Four posts steer the lifting deck of a transport robot, so we need 1,200 a year. Each hangs from the lift frame and slides in a fixed block.

The block is 108 mm high and 63.5 × 69.85 mm in plan, with a dry-running 40 mm bush, 20 mm long, at each end of its bore. The stroke is 60 mm, and the hard stops must come 1 mm beyond each end: at the bottom the post's own head lands on the block, and at the top a washer, 50 × 6 mm, held by an M10 screw under the post's foot, meets its underside.

Above, the post meets a faced seat 71 mm across in a steel plate, with screws from above on a 54 mm circle. Each post takes 370 N m of bending from an off-centre load. It should run for years without grease.

A dry bush needs a hard, smooth shaft, so the post is C45, turned, induction-hardened, ground and hard-chromed. The journal is 39.9 mm before plating; 15 µm of chrome all round leaves 0.07 mm of running clearance.

At 370 N m the bending stress is 370,000 / 6,240 = 59 MPa. The 40 mm size is there for stiffness and bush area: the bushes, 88 mm apart, take 4.2 kN each, or about 5 MPa.

The shank is 108 + 60 + 2 = 170 mm long, so the head and the washer stop the lift 1 mm past each end with no further parts.

The head is a 68 × 11 mm flange with four M8 threads. With 16 kN in each screw, the joint opens at 4 × 16 × 68 / 8 = 544 N m, well above the load. A single central screw would have no such base. The foot has an M10 thread, 20 mm deep, and a 1 mm chamfer to enter the bushes.

The model, in build123d:

```python
"""Guide post. Four screws draw its flange against a faced seat of the lift plate; its foot carries the stop washer."""

import math
from build123d import *

GUIDE = (63.5, 69.85, 108)  # the fixed block that the post slides in: plan and height
RUN = 0.1
STROKE = 60
OVERRUN = 1
GUIDE_BUSH = (40, 44, 20)  # ISO 3547
POST_FLANGE, POST_CIRCLE, POST_TAP = (68, 11), 54, (10, 20)
POST_L = GUIDE[2] + STROKE + 2 * OVERRUN
PITCH = {3: 0.5, 4: 0.7, 5: 0.8, 6: 1, 8: 1.25, 10: 1.5, 16: 2}
UP, DOWN = (Align.CENTER, Align.CENTER, Align.MIN), (Align.CENTER, Align.CENTER, Align.MAX)
CUT = Mode.SUBTRACT


def circle_of(d, angles, at=(0, 0)):
    """Points on a bolt circle."""
    return [(at[0] + d / 2 * math.cos(math.radians(a)), at[1] + d / 2 * math.sin(math.radians(a))) for a in angles]


def blind_taps(places, d, depth):
    """Tapped holes down from these places in the open part, drilled three pitches deeper."""
    with Locations(*places):
        Cylinder(d / 2, depth, align=DOWN, mode=CUT)
        Cylinder((d - PITCH[d]) / 2, depth + 3 * PITCH[d], align=DOWN, mode=CUT)


def rims(part, z):
    """The edges that lie in the plane at this height."""
    return [e for e in part.edges() if all(abs((e @ u).Z - z) < 0.01 for u in (0, 0.3, 0.6, 1))]


FLIP = Rot(180, 0, 0)
SQUARE = (45, 135, 225, 315)

with BuildPart() as post:
    Cylinder((GUIDE_BUSH[0] - RUN) / 2, POST_L, align=UP)
    chamfer(rims(post, 0), 1)
    with Locations((0, 0, POST_L)):
        Cylinder(POST_FLANGE[0] / 2, POST_FLANGE[1], align=UP)
        with Locations(*circle_of(POST_CIRCLE, SQUARE)):
            Cylinder(4, POST_FLANGE[1], align=UP, mode=CUT)
    blind_taps([FLIP], *POST_TAP)

result = post.part
```
